Design the weighing pan of a laboratory balance, which carries vessels with a 70 mm foot, up to 120 g in all, and has to survive a hand pressing with 20 N. It rests loose on a round support, from whose top face heights are taken: the support is flat over 80.6 mm, has four 20 mm holes in it, slopes to 88.2 mm across at 2.3 mm down, and has a nearly upright edge below that. A fixed draught guard surrounds the pan, with a crest 104 mm across at 4.5 mm down and an inner slope that falls toward the axis at 44°, and the pan must stay clear of it, also when pressed 2 mm down; the pan's weight is taken from a 5.2 N spring that keeps it from tipping, spilled samples may include salt solutions, cleaning is with water or 70% ethanol, and 8,000 are made a year.

This is a shallow drawn cap that drops over its support. The top is flat over 81 mm, so a 70 mm vessel has 5 mm to spare all round, and apart from its four holes the support lies under nearly all of that flat.

I use 0.5 mm sheet. The pan then weighs about 29 g (3.6 cm³ x 8 g/cm³). At 1 mm it would weigh twice that and take another 0.28 N from the spring that keeps it upright. The support carries the hand's push, and the sheet only has to bridge the 20 mm holes. The steel is 316, for the salt solutions, and it is polished for wiping.

Outside the flat the sheet slopes down and turns into an upright rim, 90 mm across outside and 89 mm inside. The rim centres the pan on the support with about 0.35 mm of play all round, so it lifts off freely. It ends 4.5 mm below the support's top, level with the guard's crest, and liquid drips off there, outside the support.

CAD program (OpenSCAD, mm):

```openscad
// Pan. z = 0 is its upper face, 0.5 mm above the support's top.

$fn = 240;

pan_d = 90;
pan_t = 0.5;
pan_h = 5;
bend = 1.5;  // inner bend radius
margin = 10; // extra profile beyond the axis and the rim, trimmed off

// upper face (radius, z), with sharp bends
pan_line = [[0, 0], [pan_d / 2 - 4, 0], [pan_d / 2, -2], [pan_d / 2, -pan_h]];

// The area under the upper face, set in to the centres of the bends.
module core() {
    offset(delta = -(bend + pan_t))
        polygon(concat(pan_line, [
            [pan_d / 2, -pan_h - margin],
            [-margin, -pan_h - margin],
            [-margin, 0]
        ]));
}

// The half section of the drawn piece.
module profile() {
    intersection() {
        difference() {
            offset(r = bend + pan_t) core();
            offset(r = bend) core();
        }
        translate([0, -pan_h])
            square([pan_d / 2 + 1, pan_h + 1]);
    }
}

rotate_extrude() profile();
```
